- Spins a dished disc knife at the end of a peeler's arm, driven by a pinion at the other end.
- Datum: the outer face of the arm's lower bearing. Bearings are bored 5 mm, from 0 to 8 mm and from 48.5 to 57 mm.
- Pinion, 4 mm long, below the datum; knife above 57 mm. Each needs about 0.3 mm of clearance to the arm.
- The knife's floor is 4 mm thick and its rim is 8.5 mm above its seat. Nothing may stand above the rim, as peel passes there.
- The knife comes off for sharpening with ordinary tools; the pinion stays on.
- Torque 0.16 N m; 13 N sideways at the knife's rim; ten turns per turn of the handle.
- Fruit acid and washing. 4,000 a year.

Acid and washing call for stainless, and 303 cuts well on the lathe. One ground journal, 4.9 mm in diameter and 57.6 mm long, runs through both bearings. Its two shoulders locate pinion and knife, so neither can be pressed against the arm.

The pinion's seat is 4 mm, knurled, for a permanent press fit. The knife sits on a 3.2 mm square, milled on a 4.2 mm round, so it lifts straight off once the guard and its nut are off. The square is 2.4 mm long, less than the knife's 4 mm floor, so the nut clamps the knife on the shoulder and not on the square's end. In torsion the square sees 160 / (0.208 × 3.2³) = 23 MPa.

An M3 end, 5 mm long with its run-out, stops 7.4 mm above the seat. That takes a standard nut and stays 1.1 mm below the rim.

The part in FreeCAD (millimetres):

```python
"""Spindle, standing on its pinion end at z = 0; the datum, the outer face of the arm's lower bearing, is at z = 4.3.

BEARINGS and KNIFE_Z are heights above the arm's hinge, which lies 3.5 below the datum.
"""

import FreeCAD as App
import Part
from FreeCAD import Vector

PLAY = 0.1
TIGHT = 0.012  # on a seat in a reamed bore; its knurl stands about 0.1 higher and bites in
FLOAT = 0.3  # at a thrust face, before it is coated
EDGE = 0.4  # chamfer on turned pieces
SPINDLE_PINION_FACE = 4
SPINDLE_PINION_BORE = 4
SPINDLE_D = 5
BEARINGS = [(3.5, 11.5), (52, 60.5)]
SQUARE = 3.2
SQUARE_D = 4.2
SQUARE_L = 2.4
KNIFE_NUT_D = 3
KNIFE_THREAD_L = 3.8
KNIFE_Z = BEARINGS[1][1] + FLOAT
SPINDLE = [(SPINDLE_PINION_BORE + TIGHT, SPINDLE_PINION_FACE), (SPINDLE_D - PLAY, KNIFE_Z - BEARINGS[0][0] + FLOAT), (SQUARE_D, SQUARE_L), (KNIFE_NUT_D, KNIFE_THREAD_L + 1.2)]


def shaft(steps):
    """A stepped shaft standing on z = 0, chamfered at both ends."""
    cylinders = []
    z = 0
    for d, length in steps:
        cylinders.append(Part.makeCylinder(d / 2, length, Vector(0, 0, z)))
        z += length
    piece = cylinders[0].multiFuse(cylinders[1:]).removeSplitter()
    ends = [e for e in piece.Edges if min(abs(e.CenterOfMass.z), abs(e.CenterOfMass.z - z)) < 1e-4]
    return piece.makeChamfer(EDGE, ends)


square_z = SPINDLE[0][1] + SPINDLE[1][1]
square = Part.makeCylinder(SPINDLE_D, SQUARE_L, Vector(0, 0, square_z)).cut(
    Part.makeBox(SQUARE, SQUARE, SQUARE_L, Vector(-SQUARE / 2, -SQUARE / 2, square_z))
)
spindle = shaft(SPINDLE).cut(square)

result = spindle
Part.show(result)
```
